Please design the closed tip under the end of a pallet fork. x is measured back from the tip, z from the floor with the fork lowered.

The fork's top plate has its underside at z 78.6. Over the last 94 mm it narrows from 143 mm wide to 84 mm at the tip. Behind that, from x 98, the fork is a channel 180 mm wide with its lower edge at z 37. The leg under the fork ends well behind the tip, so nothing else limits you below.

An M18 sensor looks forward through the tip at z 62 on the centreline, with a lock nut behind. The tip must find its way into pallet openings, and may strike a block with up to 2.5 kN. People walk past it. There are two forks on each of 300 trucks, so 600 a year.

The nose follows the top plate's edge, so it is one strip with two folds: two slanting sides and an 84 mm front. It is laser-cut from 6.35 mm S235, which folds easily at the 9 mm inside radius and is thick enough for the sensor's face to sit flush in it.

The upper edge meets the underside of the top plate along its whole length and is welded there. A blow on the front therefore goes into the fork's top and not only into the folded strip.

At the root the strip is 41.6 mm deep, down to the channel's lower edge at z 37. Toward the front its lower edge rises 9 mm, so the tip is slimmer than the fork behind and leads it into the opening in height. Sideways it leads as well: the nose is 180 mm wide at its root, like the channel. At the top plate's 143 mm, 18 mm of the channel's square end would stand out on each side and could catch a pallet's block. The sides end 4 mm ahead of the channel's flanges on the outside and 1 mm on the inside. They are welded to the flanges in this groove, and the weld is ground flush.

The fork's designer is asked to widen the top plate to match: 180 mm from x 98 to x 94, then straight to the 84 mm at the tip. The nose fits only the widened plate. Plate and channel are one folded sheet, which is flat over only 151 mm between its bends, so the blank must be slit across both bends at x 98, 18 mm in from each edge of the plate, or the plate's corners fold down with the flanges. The slits are welded shut. Once the nose is welded on, the plate's corners are ground to the channel's bend, and with them the nose's upper corners, which stand 2 mm out of it.
 The sensor screws into a tapped M18 × 1 hole at z 62. The piece is tumbled before welding, because its edges are within reach of hands and feet.

The model, in build123d:

```python
"""Fork nose. Here x = 0 is the fork's heel and the tip is at x = -1150; z is the height above the floor."""

import math
from build123d import *

T6 = 6.35
FORK_LOW = 85
FORK_LENGTH = 1150
FORK_WIDTH = 180
FORK_DEPTH = 70
FORK_NOSE, FORK_TIP_WIDTH, FORK_TAPER_FROM, FORK_NOSE_DEPTH, FORK_NOSE_BEND = 98, 84, -100, 48, 9
TIP_SENSOR_Z = 62
X = Vector(1, 0, 0)
Z = Vector(0, 0, 1)
CUT = Mode.SUBTRACT


def sin(a):
    return math.sin(math.radians(a))


def tan(a):
    return math.tan(math.radians(a))


def level(z):
    """Sketch plane (x, y) at height z; pads rise from it."""
    return Plane.XY.offset(z)


def rounded(points, closed=True):
    """Lines and corner arcs through points (u, v) or (u, v, corner radius)."""
    spots, corners = [Vector(p[0], p[1]) for p in points], []
    for k, (p, here) in enumerate(zip(points, spots)):
        if len(p) < 3 or not p[2]:
            corners.append((here, None, here))
            continue
        back, on = (spots[k - 1] - here).normalized(), (spots[(k + 1) % len(spots)] - here).normalized()
        half = back.get_angle(on) / 2
        reach = p[2] / tan(half)
        corners.append((here + back * reach, here + (back + on).normalized() * (p[2] / sin(half) - p[2]), here + on * reach))
    edges = []
    for k, (start, middle, end) in enumerate(corners):
        if middle is not None:
            edges.append(Edge.make_three_point_arc(start, middle, end))
        ahead = corners[(k + 1) % len(corners)][0]
        if (closed or k < len(corners) - 1) and (ahead - end).length > 1e-6:
            edges.append(Edge.make_line(end, ahead))
    return Wire(edges)


def outline(points):
    return Face(rounded(points))


def about_v(half):
    """An outline and its mirror image in v."""
    return [*half, *[(p[0], -p[1], *p[2:]) for p in reversed(half)]]


def folded(line, t, r):
    """Section of a folded sheet: line is one skin, the metal lies to its left, r is the inside radius."""
    spots = [Vector(*p) for p in line]
    ways = [(b - a).normalized() for a, b in zip(spots, spots[1:])]
    skin, other = [], []
    for here, a, b in zip(spots, [ways[0], *ways], [*ways, ways[-1]]):
        turn = a.cross(b).Z
        across = here + Z.cross(a + b) * (t / (1 + a.dot(b)))
        radii = (0, 0) if abs(turn) < 1e-9 else (r + t, r) if turn > 0 else (r, r + t)
        skin.append((here.X, here.Y, radii[0]))
        other.append((across.X, across.Y, radii[1]))
    return skin + other[::-1]


def pad(plane, points, depth, mode=Mode.ADD):
    """Extrudes an outline from its sketch plane."""
    extrude(plane * outline(points), amount=abs(depth), dir=plane.z_dir * math.copysign(1, depth), mode=mode)


def bosses(spots, along, d, length, mode=Mode.ADD):
    with Locations(*[Plane(Vector(spot), z_dir=along) for spot in spots]):
        Cylinder(d / 2, length, align=(Align.CENTER, Align.CENTER, Align.MIN), mode=mode)


def holes(spots, along, d, depth):
    bosses(spots, along, d, depth, CUT)


FORK_BOTTOM, NOSE_X = FORK_LOW - FORK_DEPTH, FORK_NOSE - FORK_LENGTH


def fork_edge(x):
    """Height of the fork's tapered lower edge."""
    return FORK_BOTTOM + (FORK_DEPTH - FORK_NOSE_DEPTH) * (FORK_TAPER_FROM - x) / (FORK_TAPER_FROM - NOSE_X)


def nose_line():
    """Outside of the nose, from the channel's full width to the tip; the 4 mm leave a groove for the weld to the flanges."""
    return about_v([(NOSE_X - 4, FORK_WIDTH / 2), (-FORK_LENGTH, FORK_TIP_WIDTH / 2)])


top, low = FORK_LOW - T6, fork_edge(NOSE_X)
root, tip = (Vector(*p) for p in nose_line()[:2])
with BuildPart() as nose:
    pad(level(low), folded(nose_line(), T6, FORK_NOSE_BEND), top - low)
    run = (tip - root).normalized()
    out, flat = run.cross(Z), (tip - root).length - 12
    lead_in = Plane(root, x_dir=run, z_dir=out) * outline([(0, low), (flat, low + 9), (flat, low)])
    for face in (lead_in, lead_in.mirror(Plane.XZ)):
        extrude(face, amount=T6 + 1, both=True, mode=CUT)
    edge = [root + run * flat + out * k for k in (2, -10)]
    pad(level(low), about_v([(-FORK_LENGTH - 10, edge[0].Y), *[(p.X, p.Y) for p in edge]]), 9, CUT)
    holes([(-FORK_LENGTH, 0, TIP_SENSOR_Z)], X, 18, T6)

result = nose.part
```
